- Closes the front hatch of an amphibious robot's tub, over its switchgear. Lead-acid batteries stand in the same tub, further back.
- Datum: the robot's middle, x to the right and y ahead, and the deck's top face.
- Hatch opening: x ±320, y 335 to 585, with a 10 mm foam ring round it. Threaded inserts for M6 have heads standing 1.5 above the deck: at y 318 and 602 for x 0, ±168.5 and ±337, and at y 460 for x ±337.
- An 8 mm switch shaft rises at x −205, y 485, and needs an M16 cable gland as its seal.
- Charging gives off hydrogen: 10 cm² of vent area is required, at the tub's highest point. Bought membrane vents have an M40 thread and 7 cm² each. The rear hatch's cover, over the batteries, lies as high as this one and has no vent; between the hatches two beams, 25 deep, cross the tub under the deck.
- The monitor's mounting ends at y 295; rocking pods stand at x ±425. The deck is 750 wide and ends at y 636.
- IP65, rain and hose spray.
- 60 a year.

One sheet with one bend covers the hatch: 2 mm 5052, laser-cut, folded, edges broken and powder-coated. It is 750 wide and runs from y 301 to 700, which clears the monitor's mounting by 6 mm.

Twelve 6.6 mm holes follow the inserts. The cover bears on their heads, so the foam is squeezed to a set 1.5 mm however hard the screws are tightened.

One 7 cm² vent falls short of 10, so there are two, in 40.4 mm holes at x ±120, y 385. This cover and the rear one are the top of the tub, where hydrogen gathers. These two vents are not enough by themselves: the gas rises under the rear cover first, and the beams hold a layer some 30 mm deep there, which has no way out at the top. So the rear cover's designer is asked for two such vents as well, in 40.4 mm holes at x ±120, y −385, over the batteries; their 14 cm² meet the 10 where the gas rises, and keep most of it from the switchgear. Until that cover has them, the batteries are charged only with it off. A 16.3 mm hole at the switch shaft takes the gland.

The front edge turns down 28 mm, which stiffens the 64 mm that overhang the deck. Four 4.2 mm rivet holes in this skirt take a stiffening strip behind it.

The model, in FreeCAD:

```python
"""Front cover. x and y are the robot's; z = 0 is the cover's underside, 1.5 above the deck's top face."""

from math import sqrt

import FreeCAD as App
import Part
from FreeCAD import Vector

CLEAR = {3: 3.4, 4: 4.5, 5: 5.5, 6: 6.6, 8: 9, 10: 11, 12: 13.5, 16: 18}
SKIN = 2
RIVET_HOLE = 4.2
DECK = (750, 1272)
HATCH_X, HATCHES, HATCH_MARGIN, COVER_END, SKIRT = 320, {"rear": (165, 585, 3), "front": (335, 585, 2)}, 17, 700, 28
SKIRT_STRIP, SKIRT_RIVETS = (600, 14), [(x, 0) for x in (-285, -95, 95, 285)]
TRAY_BEAMS_Y = (360, 560)
TRAY_UNITS = {"Fuse": ((-210, -55), (96, 34, 34)), "Branch fuse": ((-70, -55), (60, 24, 26)), "Charge fuse": ((55, -65), (60, 24, 26)), "Isolator": ((-205, 25), (70, 70, 56)), "Contactor": ((-70, 25), (90, 60, 66)), "Converter": ((55, 25), (80, 110, 42))}
GAS_VENTS = [(-120, 385), (120, 385)]
GAS_VENT_D = 40


def bent(y_end, z_low, t):
    """The section of the cover's sheet, bent at one thickness' radius."""
    x = -DECK[0] / 2
    y, z = COVER_END - 2 * t, SKIN - 2 * t  # the bend's centre

    def at(dy, dz):
        return Vector(x, y + dy, z + dz)

    outer, inner = 2 * t, t
    k = sqrt(0.5)
    low_outer, low_inner = Vector(x, COVER_END, z_low), Vector(x, COVER_END - t, z_low)
    end_top, end_under = Vector(x, y_end, SKIN), Vector(x, y_end, SKIN - t)
    edges = [
        Part.LineSegment(low_outer, at(outer, 0)),
        Part.Arc(at(outer, 0), at(outer * k, outer * k), at(0, outer)),
        Part.LineSegment(at(0, outer), end_top),
        Part.LineSegment(end_top, end_under),
        Part.LineSegment(end_under, at(0, inner)),
        Part.Arc(at(0, inner), at(inner * k, inner * k), at(inner, 0)),
        Part.LineSegment(at(inner, 0), low_inner),
        Part.LineSegment(low_inner, low_outer),
    ]
    return Part.Face(Part.Wire([e.toShape() for e in edges]))


def drill(shape, points, d, depth, way=Vector(0, 0, -1)):
    """Drills holes into the shape from points on its face."""
    return shape.cut(Part.makeCompound([Part.makeCylinder(d / 2, depth, p, way) for p in points]))


def level(points, z):
    return [Vector(x, y, z) for x, y in points]


def hatch_screws(end):
    near, far, steps = HATCHES[end]
    x, y0, y1 = HATCH_X + HATCH_MARGIN, near - HATCH_MARGIN, far + HATCH_MARGIN
    return [(x * i / 2, y0 + (y1 - y0) * j / steps) for i in range(-2, 3) for j in range(steps + 1) if abs(i) == 2 or j in (0, steps)]


def hatch_cover(end):
    section = bent(HATCHES[end][0] - 2 * HATCH_MARGIN, SKIN - SKIRT, SKIN)
    part = section.extrude(Vector(DECK[0], 0, 0))
    part = drill(part, level(hatch_screws(end), SKIN), CLEAR[6], SKIN)
    rivets_z = SKIN - SKIRT + SKIRT_STRIP[1] / 2
    rivets = [Vector(x, COVER_END, rivets_z + z) for x, z in SKIRT_RIVETS]
    return drill(part, rivets, RIVET_HOLE, SKIN, Vector(0, -1, 0))


TRAY_Y = sum(TRAY_BEAMS_Y) / 2
ISOLATOR_AT = (TRAY_UNITS["Isolator"][0][0], TRAY_Y + TRAY_UNITS["Isolator"][0][1])

part = hatch_cover("front")
part = drill(part, level(GAS_VENTS, SKIN), GAS_VENT_D + 0.4, SKIN)
part = drill(part, level([ISOLATOR_AT], SKIN), 16.3, SKIN)

result = part
Part.show(result)
```
